- Protects the cables that rise through the middle of a robot's base. They hang loose and twist as the arm turns 175° either way.
- Datum: the top face of a steel tube that turns with the arm.
- The tube's bore is 78 and it is 209 mm long. Round its mouth, screw heads leave a free circle of Ø99.
- Below it the tube runs through a fixed iron deck with a hole of Ø94, whose lower edge is 219 mm down. The cables must not touch that edge either.
- Cables: one of Ø28, two of Ø16, two of Ø8. They need room to shift.
- It goes in from above, and must not turn or creep in the tube.
- Up to 40 °C; 300 a year.

The cables rub on it with every turn, so it is acetal: slippery, and softer than steel edges. At 300 a year it is turned from bar and drilled.

The bore is 70. The five cables fill less than a third of it, so they can shift and twist. Both mouths are rounded to R3, because that is where the cables bend.

It reaches 227 mm down, 8 mm past the deck's lower edge, so the cables see neither the tube's end nor the deck.

Only the top 30 mm grips, 0.1 over the tube's bore. The rest is Ø77.4 and drops in freely, which keeps the pressing short. A flange of Ø94 × 4 rests on the tube, inside the ring of screw heads, and stops the liner from sliding through.

The grip alone doesn't hold it in the cold. Acetal shrinks about 0.1 mm per metre and degree more than steel, so 13° below the temperature at which it was pressed in, the 0.1 is gone, and sooner once the acetal has relaxed. With nothing else, the liner could then turn and creep upward. So two countersunk M3 × 10 screws, opposite each other on Ø86, hold the flange to the tube. Their heads, Ø5.5, lie 0.4 below its face, clear of the cables, and a locking patch on their threads keeps them in when the acetal relaxes under them.

The tube's designer is asked for two M3 threads to match, 8 deep in its top face. The liner is lined up with them before it is pressed in.

CAD program (FreeCAD, mm):

```python
"""Sleeve liner. Heights count from the robot's foot: the top face of the tube, the datum, lies at z = 359."""

import math
import FreeCAD as App
import Part
from FreeCAD import Vector

LEAD = 0.6  # lead-in chamfer of seats and shaft ends

BASE_UNDER = 140
TURRET_FLOOR = 352
SLEEVE_BORE, SLEEVE_FLANGE = 78, 8

# keeps the twisting harness off the edges of sleeve and deck
LINER_BORE, LINER_D = 70, 77.4
LINER_GRIP, LINER_TIGHT = 30, 0.1
LINER_FLANGE_D, LINER_FLANGE = 94, 4
LINER_LOW = BASE_UNDER - 8
LINER_LOW_CHAMFER = 0.4
LINER_MOUTH = 3
LINER_SCREWS = [(86 / 2, 0), (-86 / 2, 0)]
LINER_HOLE, LINER_SINK = 3.4, 1.45
LINER_TOP, LINER_R = TURRET_FLOOR - 1 + SLEEVE_FLANGE, (SLEEVE_BORE + LINER_TIGHT) / 2


def line(*points):
    """The straight edges through points (radius, height)."""
    return Part.makePolygon([Vector(r, 0, z) for r, z in points]).Edges


def arc(*points):
    """An arc through three points (radius, height)."""
    return Part.Arc(*[Vector(r, 0, z) for r, z in points]).toShape()


bore_r = LINER_BORE / 2
liner_r = LINER_D / 2
flange_r = LINER_FLANGE_D / 2
flange_top = LINER_TOP + LINER_FLANGE
mouth_r = bore_r + LINER_MOUTH
bulge = LINER_MOUTH * (1 - math.sqrt(0.5))

edges = line(
    (mouth_r, LINER_LOW),
    (liner_r - LINER_LOW_CHAMFER, LINER_LOW),
    (liner_r, LINER_LOW + LINER_LOW_CHAMFER),
    (liner_r, LINER_TOP - LINER_GRIP - 2),
    (LINER_R, LINER_TOP - LINER_GRIP),
    (LINER_R, LINER_TOP),
    (flange_r, LINER_TOP),
    (flange_r, flange_top - LEAD),
    (flange_r - LEAD, flange_top),
    (mouth_r, flange_top),
)
edges.append(arc((mouth_r, flange_top), (bore_r + bulge, flange_top - bulge), (bore_r, flange_top - LINER_MOUTH)))
edges += line((bore_r, flange_top - LINER_MOUTH), (bore_r, LINER_LOW + LINER_MOUTH))
edges.append(arc((bore_r, LINER_LOW + LINER_MOUTH), (bore_r + bulge, LINER_LOW + bulge), (mouth_r, LINER_LOW)))

profile = Part.Face(Part.Wire(edges))
result = profile.revolve(Vector(0, 0, 0), Vector(0, 0, 1), 360)

# for countersunk M3 x 10 screws into the tube, which hold when the grip is lost in the cold
for x, y in LINER_SCREWS:
    hole = Part.makeCylinder(LINER_HOLE / 2, LINER_FLANGE + 1, Vector(x, y, LINER_TOP - 1))
    sink = Part.makeCone(LINER_HOLE / 2, LINER_HOLE / 2 + LINER_SINK, LINER_SINK, Vector(x, y, flange_top - LINER_SINK))
    result = result.cut(hole).cut(sink)

Part.show(result)
```
